The wrist of a 20 kg robot bends about y and turns its tool about x; this part joins the two axes at their crossing, the datum. It swings in a fork 112 mm wide whose root is 116 mm away, takes a trunnion with a 40 mm pilot and eight M5 screws on a 50 mm circle at y = -54, with a 5 mm dowel at x = 25, and a 23 mm pivot with an 18 mm bore at y = 54, where a 6 mm gauge pin also enters at x = 30; the tool's 86 x 8 mm bearing has its shoulder at x = 74, and its clamp ring sits at x = 84 with eight M4 screws on a 97 mm circle. Bevel gears up to 81 mm across run in oil behind that bearing, the smaller on a shaft through the trunnion whose end screw reaches in to y = -26.5, while two 6 mm hoses and a lead must pass dry from the pivot to a pipe along x, 50 mm outside and 46 mm inside, with a union's rod held from turning at y = -14; the drive gives up to 150 N m, and 1,200 are needed yearly.

Oil, dry hoses and two crossing axes must share a small space at the far end of the arm, where weight costs most. A cored sand casting in A356 does this in one piece.

The body is 108 mm wide, 2 mm clear of the fork on each side. Its main wall is 7 mm. The cheeks are 12 to 15 mm thick, as they hold the trunnion's threads and the pivot's press fit.

A tunnel of 42 mm bore is cast inside. It leads from the pivot to the pipe and has a seat for a lip seal, so the hoses never touch the oil.

The core reaches out at the pivot and, through a 76 mm opening, at the nose. With the pivot alone, some 0.7 litres of core would hang on a 14 mm neck, which would also be the only way out for its gas and sand. The opening at the nose holds the core without chaplets and leaves 3 mm a side for boring the gear room. The mould parts through the tool axis. The tool bearing's seat, the gear room and the tunnel are bored from the nose in line. An 8 mm hole in the tunnel's back takes the union's rod.

The part in CadQuery (millimetres):

```python
"""Wrist body."""

import math
import cadquery as cq

CENTRE = (0, 0)


def polar(radius, angle, about=CENTRE):
    return about[0] + radius * math.cos(math.radians(angle)), about[1] + radius * math.sin(math.radians(angle))


def bolt_circle(count, d, about=CENTRE, start=0):
    return [polar(d / 2, start + k * 360 / count, about) for k in range(count)]


def bearing_to(a, b):
    return math.degrees(math.atan2(b[1] - a[1], b[0] - a[0]))


def inset(corners, by):
    """The corners of an anticlockwise outline with every side moved inward."""
    moved = []
    for before, here, after in zip(corners[-1:] + corners[:-1], corners, corners[1:] + corners[:1]):
        a, b = polar(1, bearing_to(before, here) + 90), polar(1, bearing_to(here, after) + 90)
        k = by / (1 + a[0] * b[0] + a[1] * b[1])
        moved.append((here[0] + k * (a[0] + b[0]), here[1] + k * (a[1] + b[1])))
    return moved


def point(axis, spot, level):
    k = "XYZ".index(axis)
    return cq.Vector(*spot[:k], level, *spot[k:])


J6_BEARING_OUTSIDE = 86  # crossed rollers
J6_PIPE_SEAL_OUTSIDE, J6_PIPE_SEAL_WIDTH = 58, 4
MASTER_PIN_D = 6
PASSAGE = 50  # outside of the pipe
BODY_HALF = 54
NOSE = 84
NOSE_CORE = 76  # where the core reaches out at the nose; the gear room is bored from it
BODY_OUTLINE = [(46, -56), (46, 56), (20, 84), (-24, 84), (-48, 58), (-48, -20), (-14, -72), (20, -72)]
J6_SEAT = 74
TUNNEL_D, TUNNEL_FLOOR, TUNNEL_MOUTH = 42, -16, 14.5  # takes the tool lines from the cheek pivot through the oil to the J6 pipe
TUNNEL_SEAT = TUNNEL_MOUTH - J6_PIPE_SEAL_WIDTH
TRUNNION_PILOT = 40
CROSS_FROM = -33.5
PIVOT_D = 23
PIVOT_BORE = 18
J5_MASTER_PIN = 30  # ahead of the axis
TORQUE_ROD, TORQUE_ROD_D, TORQUE_ROD_GRIP = (-14, 0), 8, 14


def rod(axis, spot, d, start, end, end_d=None):
    """A cylinder or cone between two levels."""
    base, along = point(axis, spot, start), point(axis, CENTRE, end - start)
    if end_d:
        return cq.Solid.makeCone(d / 2, end_d / 2, abs(end - start), base, along)
    return cq.Solid.makeCylinder(d / 2, abs(end - start), base, along)


def outline(y, corners, radius):
    wire = cq.Wire.makePolygon([point("Y", corner, y) for corner in corners], close=True)
    return wire.fillet2D(radius, wire.Vertices())


def blended(body, blends):
    """Rounds the edges that lie at each level; blends are (level, radius)."""
    for y, radius in blends:
        body = body.fillet(radius, [e for e in body.Edges() if all(abs(e.positionAt(t).y - y) < 0.01 for t in (0, 0.5, 1))])
    return body


def bore(axis, d, top, floor, lead=0.5):
    """A bore with a lead-in chamfer."""
    lead_end = top + math.copysign(2 * lead, floor - top)
    return [rod(axis, CENTRE, d, top, floor), rod(axis, CENTRE, d + 2 * lead, top, lead_end, d - 2 * lead)]


def taps(axis, spots, d, pitch, top, end):
    """Threads down to level end, with the core drilled two pitches deeper."""
    core = round(d - pitch + 0.001, 1)
    floor = end + math.copysign(2 * pitch, end - top)
    return [s for spot in spots for s in (rod(axis, spot, d, top, end), rod(axis, spot, core, end, floor))]


def group(solids):
    return cq.Workplane("XY").newObject(solids)


TRUNNION_DOWEL = (25, 0)
TRUNNION_SCREWS = bolt_circle(8, 50, start=22.5)
RETAINER_SCREWS = bolt_circle(8, 97, start=22.5)
PLUG_D, PLUG_PITCH, PLUG_SEAT = 10, 1, 16  # DIN 908 lubricant plugs
OIL_VENT = (-2, 0)

# casting
rows = [(-BODY_HALF, 9), (10 - BODY_HALF, 1), (0, 0), (BODY_HALF - 10, 1), (BODY_HALF, 9)]
shell = cq.Solid.makeLoft([outline(y, inset(BODY_OUTLINE, less), 10) for y, less in rows], True)
shell = blended(shell, [(10 - BODY_HALF, 6), (BODY_HALF - 10, 6)])

room = cq.Solid.extrudeLinear(outline(-39, inset(BODY_OUTLINE, 7), 8), [], cq.Vector(0, 42 + 39, 0))
room = blended(room, [(-39, 4), (42, 4)])

casting = (
    cq.Workplane(obj=shell)
    .union(rod("X", CENTRE, 2 * BODY_HALF - 1, 24, NOSE))
    .cut(room)
    .cut(rod("X", CENTRE, NOSE_CORE, 30, NOSE + 1))
    .union(group([
        rod("X", CENTRE, 54, TUNNEL_FLOOR - 6, TUNNEL_MOUTH + 2.5, 66),
        rod("Y", CENTRE, 30, 10, 43),
        rod("X", TORQUE_ROD, 17, -43, TUNNEL_FLOOR),
    ]))
    .cut(group([
        rod("X", CENTRE, TUNNEL_D - 7, TUNNEL_FLOOR + 2.5, TUNNEL_MOUTH + 3, TUNNEL_D - 5),
        rod("Y", CENTRE, PIVOT_BORE - 4, 0, BODY_HALF + 1),
    ]))
    .union(rod("Z", OIL_VENT, 22, 78, 72, 20))
)

# machined features
trunnion_side = [
    *bore("Y", TRUNNION_PILOT, -BODY_HALF, CROSS_FROM + 0.8),
    *taps("Y", TRUNNION_SCREWS, 5, 0.8, -BODY_HALF, 11 - BODY_HALF),
    rod("Y", CENTRE, 20, CROSS_FROM, CROSS_FROM + 2.8),
    rod("Y", CENTRE, 11, CROSS_FROM + 2.8, CROSS_FROM + 8),
    rod("Y", TRUNNION_DOWEL, 5, -BODY_HALF, 8 - BODY_HALF),
]
pivot_side = [
    *bore("Y", PIVOT_D, BODY_HALF, 41),
    rod("Y", CENTRE, PIVOT_BORE + 1, 41, 14),
    rod("Y", (J5_MASTER_PIN, 0), MASTER_PIN_D, BODY_HALF, BODY_HALF - 7),
]
nose_side = [
    *bore("X", J6_BEARING_OUTSIDE, NOSE, J6_SEAT),
    rod("X", CENTRE, 82.5, J6_SEAT, TUNNEL_MOUTH),
    *bore("X", J6_PIPE_SEAL_OUTSIDE, TUNNEL_MOUTH, TUNNEL_SEAT),
    rod("X", CENTRE, PASSAGE + 2, TUNNEL_SEAT, TUNNEL_SEAT - 2.5),
    rod("X", CENTRE, TUNNEL_D, TUNNEL_SEAT - 2.5, TUNNEL_FLOOR),
    *taps("X", RETAINER_SCREWS, 4, 0.7, NOSE, NOSE - 11),
    rod("X", TORQUE_ROD, TORQUE_ROD_D, TUNNEL_FLOOR, TUNNEL_FLOOR - TORQUE_ROD_GRIP - 2),
]
oil_port = [
    rod("Z", OIL_VENT, PLUG_SEAT, 85, 82),
    *taps("Z", [OIL_VENT], PLUG_D, PLUG_PITCH, 82, 73),
]

result = casting.cut(group(trunnion_side + pivot_side + nose_side + oil_port), clean=False)
```
